- Closes the underside of a bench stand's round foot, holds its ballast in and carries its rubber feet.
- Lies in a rebate of the foot, 154.5 mm across and 2 mm deep. Eight notches cut into the rebate at 45°; each ends in an arc of 8.95 mm radius centred 68.5 mm from the axis and widens outward.
- A flat steel disc, 114 mm across, rests on its top face.
- Four 2.9 mm tapping screws, with heads 5.5 mm across and 2.4 mm high, go up through it on a 45 mm radius, at 90° and in line with every other rubber foot.
- Eight self-adhesive feet, 34 × 6 × 3 mm with round ends, lie across the lobes midway between the notches, centred on a 71.5 mm radius. Nothing else may touch the bench.
- The loaded stand weighs 31 N and may lean on one or two feet.
- Wet wiping, 70% ethanol. 10,000 a year.

The cover is a flat ABS moulding 2.5 mm thick and 154 mm across. It has 0.25 mm of play all round in the rebate and stands 0.5 mm out of it. Its notches follow those of the foot.

Each rubber strip gets a recess 0.5 mm deep and 0.5 mm longer and wider than itself. That places it without a jig and keeps its edge from being pushed sideways off the adhesive. It also leaves 2.5 mm under the cover, so on a plain underside the 2.4 mm screw heads would clear the bench by only 0.1 mm, less what the rubber gives. That is too little. With all 31 N on one foot of 196 mm² the pressure is 0.16 MPa, and rubber with a modulus of about 5 MPa gives 0.16 / 5 × 3 = 0.1 mm; a strip that comes slightly thin takes the rest. So the heads could touch the bench, and deeper recesses would put them on it. Each screw hole therefore has a counterbore from below, 7 mm across and 1 mm deep. The heads clear the bench by 1.1 mm before the rubber gives and by 1 mm after, with 1.5 mm of ABS left above them. The screws reach 1 mm higher than from a plain underside, which leaves 0.5 mm to spare in their pilot holes.

The screw holes are 3.5 mm, free on the 2.9 mm thread, so that the screws pull the cover up. One lobe is cut back by 0.6 mm to a flat for the gate, whose scar would otherwise foul the rebate.

CAD program (FreeCAD, mm):

```python
"""Cover. Lies in the base's rebate and carries the feet"""

from math import cos, radians, sin, tan
import FreeCAD as App
import Part
from FreeCAD import Vector

STATIONS = 8
PITCH = 360 / STATIONS
WALL = 2.5
DRAFT = 0.7
NOTCH_AT = 68.5
NOTCH_SPREAD = 10
NOTCH_MOUTH_R = 4
SCREW_AT = 45
SCREWS = 4
FOOT_L = 34
FOOT_W = 6
FOOT_AT = 71.5
FOOT_SINK = 0.5
COVER_D = 154
COVER_NOTCH_R = 9.2
COVER_HOLE = 3.5
SCREW_SINK_D = 7
SCREW_SINK = 1
GATE_FLAT = 0.6
UP = Vector(0, 0, 1)


def lean(height):
    """What the draft comes to over a height."""
    return height * tan(radians(DRAFT))


def heading(slope):
    return Vector(cos(radians(slope)), sin(radians(slope)), 0)


def notch_plan(r, mouth_at, grow, z):
    """The outline of a notch: it spreads toward the rim, and turns outward at its mouth."""
    centre = Vector(NOTCH_AT, 0, z)
    across = heading(90 + NOTCH_SPREAD)
    end = centre + across * r
    mouth = end + heading(NOTCH_SPREAD) * (mouth_at - end.x)

    # the mouth's rounding, from the notch's side to the outward turn
    trim = NOTCH_MOUTH_R * tan(radians((55 - NOTCH_SPREAD) / 2))
    bend = mouth - heading(NOTCH_SPREAD) * trim + across * NOTCH_MOUTH_R
    slopes = (NOTCH_SPREAD, (NOTCH_SPREAD + 55) / 2, 55)

    side = [centre + across * (r + grow)]
    side += [bend - heading(90 + slope) * (NOTCH_MOUTH_R - grow) for slope in slopes]
    side.append(mouth + heading(55) * 12 + heading(90 + 55) * grow)
    other = [Vector(p.x, -p.y, p.z) for p in side]

    edges = [
        Part.Arc(other[0], centre - Vector(r + grow, 0, 0), side[0]),
        Part.LineSegment(side[0], side[1]),
        Part.Arc(side[1], side[2], side[3]),
        Part.LineSegment(side[3], side[4]),
        Part.LineSegment(side[4], other[4]),
        Part.LineSegment(other[4], other[3]),
        Part.Arc(other[3], other[2], other[1]),
        Part.LineSegment(other[1], other[0]),
    ]
    return Part.Wire([e.toShape() for e in edges])


def foot_plan(grow, z):
    """The outline of a foot's seat"""
    r = (FOOT_W + 0.5) / 2 + grow
    y = (FOOT_L - FOOT_W) / 2
    edges = [
        Part.LineSegment(Vector(FOOT_AT + r, -y, z), Vector(FOOT_AT + r, y, z)),
        Part.Arc(Vector(FOOT_AT + r, y, z), Vector(FOOT_AT, y + r, z), Vector(FOOT_AT - r, y, z)),
        Part.LineSegment(Vector(FOOT_AT - r, y, z), Vector(FOOT_AT - r, -y, z)),
        Part.Arc(Vector(FOOT_AT - r, -y, z), Vector(FOOT_AT, -y - r, z), Vector(FOOT_AT + r, -y, z)),
    ]
    return Part.Wire([e.toShape() for e in edges])


def polar(shape, count, start=0):
    """Copies of a shape around the Z axis"""
    return [shape.rotated(Vector(0, 0, 0), UP, start + i * 360 / count) for i in range(count)]


cover = Part.makeCone(COVER_D / 2 - lean(WALL), COVER_D / 2, WALL)

notch = Part.makeLoft([
    notch_plan(COVER_NOTCH_R, COVER_D / 2 - 3, lean(WALL), 0),
    notch_plan(COVER_NOTCH_R, COVER_D / 2 - 3, 0, WALL),
], True, True)
cover = cover.cut(polar(notch, STATIONS, PITCH / 2))

# keeps the gate's scar off the rebate
gate = Part.makeBox(10, COVER_D, WALL + 2, Vector(COVER_D / 2 - GATE_FLAT, -COVER_D / 2, -1))
cover = cover.cut(gate)

foot = Part.makeLoft([foot_plan(0, 0), foot_plan(-lean(FOOT_SINK), FOOT_SINK)], True, True)
cover = cover.cut(polar(foot, STATIONS))

screw = Part.makeCone(COVER_HOLE / 2 + lean(WALL), COVER_HOLE / 2, WALL, Vector(SCREW_AT, 0, 0))
cover = cover.cut(polar(screw, SCREWS))

# counterbores keep the screw heads off the bench
sink = Part.makeCone(SCREW_SINK_D / 2 + lean(SCREW_SINK), SCREW_SINK_D / 2, SCREW_SINK, Vector(SCREW_AT, 0, 0))
cover = cover.cut(polar(sink, SCREWS))

result = cover
Part.show(result)
```
